Each of the drone's four lift propellers is clamped on its motor by a part that we still need: 600 a year.

Datum: the top face of the propeller's hub, on the shaft's axis. The hub is carbon, 20 mm in diameter and 7 mm thick, and sits on a motor face of the same diameter. A 4 mm pilot stands 2 mm above the datum. The motor has two M3 threads, 12 mm apart across the axis and 6.5 mm deep, and the hub has clearance holes over them. We stock M3 x 16 button-head screws, with 5.7 mm heads.

The propeller pulls upward, away from the motor, with up to 43 N, and takes 0.95 N·m at 13,000 rpm. Balance matters, and so does rain.

Screw heads straight on a carbon hub would press on two small rings and dent it. A round cap spreads their force over the whole 20 mm face, and takes the propeller's pull as well.

I turn it from aluminium 6061-T6, so it is concentric and adds little imbalance. Two 3.2 mm holes, 12 mm apart, are then drilled in a jig. The 4.1 mm bore centres the cap on the pilot.

The thickness of 4 mm follows from the screws: 16 less 4 and 7 leaves 5 mm in the thread, which is more than one and a half diameters and stops short of the bottom. A 1 mm chamfer round the top leaves a flat of 9 mm radius, and the heads reach 8.85 mm, so they sit fully on it. Anodising protects it from rain.

The model, in CadQuery:

```python
"""Propeller cap."""

import cadquery as cq

PROP_HOLES = 12
HUB_D = 20
CAP_H = 4
PILOT_D = 4


result = (
    cq.Workplane("XY")
    .circle(HUB_D / 2)
    .extrude(CAP_H)
    .faces(">Z")
    .edges()
    .chamfer(1)
    .faces(">Z")
    .workplane(origin=(0, 0, CAP_H))
    .hole(PILOT_D + 0.1)
    .pushPoints([(0, side * PROP_HOLES / 2) for side in (1, -1)])
    .hole(3.2)
)
```
